Twelve coils are wound straight onto the teeth of a motor's stator. Something must keep the wire off the iron, in the slots and at both ends.

From the axis and the end of the stack:
- Stack 45 mm long, bore 72. Teeth 10 mm wide; slots from radius 37.5 to 53.3, floor corners R1.5, mouth 3 mm.
- Coils of 0.85 mm wire, up to 6.4 mm thick on the tooth.
- A 7.8 mm wide strip closes each slot's mouth afterwards.
- At least 2.5 mm of creepage for 250 V; 120 °C in service.
- Room at each end: at least 20 mm high between radii 36 and 56, and 10 mm high from there to radius 59.
- At one end, where those heights are 25 and 21 mm, three 1.8 mm leads are tied down with 2.5 mm straps, clear of the rotor.
- Two ends on each of 20,000 motors a year; tooling cost matters.

One moulding serves both ends. Each is half a bobbin: a 3 mm plate on the stack's end, with twelve skirts that line the slots to the middle. PA6 with 30 percent glass stands the heat and fills a 0.8 mm wall.

Butted skirts would leave a bare crack to the iron, so they lap by 2.7 mm. The lap is halved in thickness, and inner and outer halves take turns round the circle. Turned over, the piece therefore mates with its own copy. The skirts also wrap under the tooth tips, where the closing strip lies on them. They draft 0.5 degrees and leave 0.3 mm of end play.

A rim 10 mm high outside the coils and a 9 mm lip on each tooth keep the wire off the housing and the rotor. Windows in the rim at two places take the straps. The plate's edges under the wire are rounded 1 mm.

The part in CadQuery (millimetres):

```python
"""End insulator."""

import math
import cadquery as cq

SHEET_T = 0.5
SHEETS = 90
STACK_L = SHEETS * SHEET_T
SLOTS = 12
SLOT_PITCH = 360 // SLOTS
TOOTH_W = 10
SLOT_SHOE = 37.5
SLOT_FLOOR = 53.3
SLOT_R = 1.5
COIL_FROM = 38.9
INSULATOR_T, INSULATOR_ID, INSULATOR_D, INSULATOR_EDGE_R = 3, 73, 112, 1
SKIRT_T, SKIRT_PLAY, SKIRT_DRAFT, SKIRT_MOUTH = 0.8, 0.05, 0.5, 3.2
LAP_L, LAP_GAP, LAP_END_PLAY = 3, 0.04, 0.3
SKIRT_L = (STACK_L - LAP_L - LAP_END_PLAY) / 2
LINING = SKIRT_PLAY + SKIRT_L * math.tan(math.radians(SKIRT_DRAFT)) + SKIRT_T  # from the iron to the wire
RIM_ID, RIM_T, RIM_H = 108, 1.6, 10
LIP_FROM, LIP_T, LIP_W, LIP_H = 37.2, 1.5, 9, 9
EYES, EYE_W, EYE_BRIDGE = (120, 150), 3.5, 3  # in the rim, for the ties of the phase leads


def tan(degrees):
    return math.tan(math.radians(degrees))


def turned(part, degrees):
    return part.rotate((0, 0, 0), (0, 0, 1), degrees)


def facing(z):
    """The workplane at z that looks down, the way the skirts run."""
    return cq.Workplane(cq.Plane(origin=(0, 0, z), xDir=(1, 0, 0), normal=(0, 0, -1)))


def flank(along, off=0):
    """The point on a slot's upper flank at this distance along the slot's middle, off the tooth by off."""
    return along, along * tan(SLOT_PITCH / 2) - (TOOTH_W / 2 + off) / math.cos(math.radians(SLOT_PITCH / 2))


def slot_room(off):
    """A slot without its mouth, off the iron by off all round."""
    shoe, floor = flank(SLOT_SHOE + off, off), flank(SLOT_FLOOR - off, off)
    corners = [(shoe[0], -shoe[1]), (floor[0], -floor[1]), floor, shoe, (shoe[0], -shoe[1])]
    return cq.Sketch().polygon(corners).vertices(">X").fillet(SLOT_R - off)


def skirt_room(off):
    """That room along a skirt, with its draft."""
    return facing(0).placeSketch(slot_room(off)).extrude(SKIRT_L, taper=SKIRT_DRAFT)


def lap_room(off):
    """That room along a lap."""
    return facing(-SKIRT_L).placeSketch(slot_room(off)).extrude(LAP_L)


def slot_skirt(inner_lap):
    """The wall that lines half of a slot. Its end is halved: the inner half or the outer one runs on."""
    lap = (SKIRT_T - LAP_GAP) / 2
    outside = LINING - (lap if inner_lap else SKIRT_T)
    wall = skirt_room(SKIRT_PLAY).cut(skirt_room(SKIRT_PLAY + SKIRT_T))
    end = lap_room(outside).cut(lap_room(outside + lap))
    mouth = (
        facing(0)
        .center(SLOT_SHOE, 0)
        .rect(4 * LINING, SKIRT_MOUTH)
        .extrude(SKIRT_L + LAP_L, taper=-SKIRT_DRAFT)
    )
    return wall.union(end).cut(mouth)


rim = RIM_ID / 2

insulator = cq.Workplane("XY").circle(INSULATOR_D / 2).circle(INSULATOR_ID / 2).extrude(INSULATOR_T)
room = cq.Workplane("XY").placeSketch(slot_room(SKIRT_PLAY + SKIRT_T)).extrude(INSULATOR_T)
for i in range(SLOTS):
    insulator = insulator.cut(turned(room, (i + 0.5) * SLOT_PITCH))
mouths = (
    cq.Workplane("XY")
    .polarArray(SLOT_SHOE, SLOT_PITCH / 2, 360, SLOTS)
    .rect(4 * LINING, SKIRT_MOUTH)
    .extrude(INSULATOR_T)
)
insulator = insulator.cut(mouths)
insulator = (
    insulator.faces(">Z")
    .edges()
    .filter(lambda e: COIL_FROM + 1 < math.hypot(e.Center().x, e.Center().y) < rim)
    .fillet(INSULATOR_EDGE_R)
)

# inner and outer laps take turns, so that the same moulding, turned over, is its own mate
skirts = slot_skirt(inner_lap=True), slot_skirt(inner_lap=False)
for i in range(SLOTS):
    insulator = insulator.union(turned(skirts[i % 2], (i + 0.5) * SLOT_PITCH))

# the rim and the lips keep the end turns off the housing and the rotor
insulator = insulator.union(
    cq.Workplane("XZ")
    .polyline([(rim, INSULATOR_T), (rim + RIM_T + 0.2, INSULATOR_T), (rim + RIM_T, RIM_H), (rim + 0.2, RIM_H)])
    .close()
    .revolve(360, (0, 0, 0), (0, 1, 0))
)

# the windows under the rim's bridges; they are open through the plate
eye = (
    cq.Workplane("XY", origin=(rim - 0.2 + RIM_T, 0, 0))
    .rect(2 * RIM_T, EYE_W + 0.3)
    .extrude(RIM_H - EYE_BRIDGE, taper=1)
)
for a in EYES:
    insulator = insulator.cut(turned(eye, a))

lips = (
    cq.Workplane("XY", origin=(0, 0, INSULATOR_T))
    .polarArray(LIP_FROM + LIP_T / 2, 0, 360, SLOTS)
    .rect(LIP_T, LIP_W)
    .extrude(LIP_H - INSULATOR_T, taper=1)
)
result = insulator.union(lips)
```
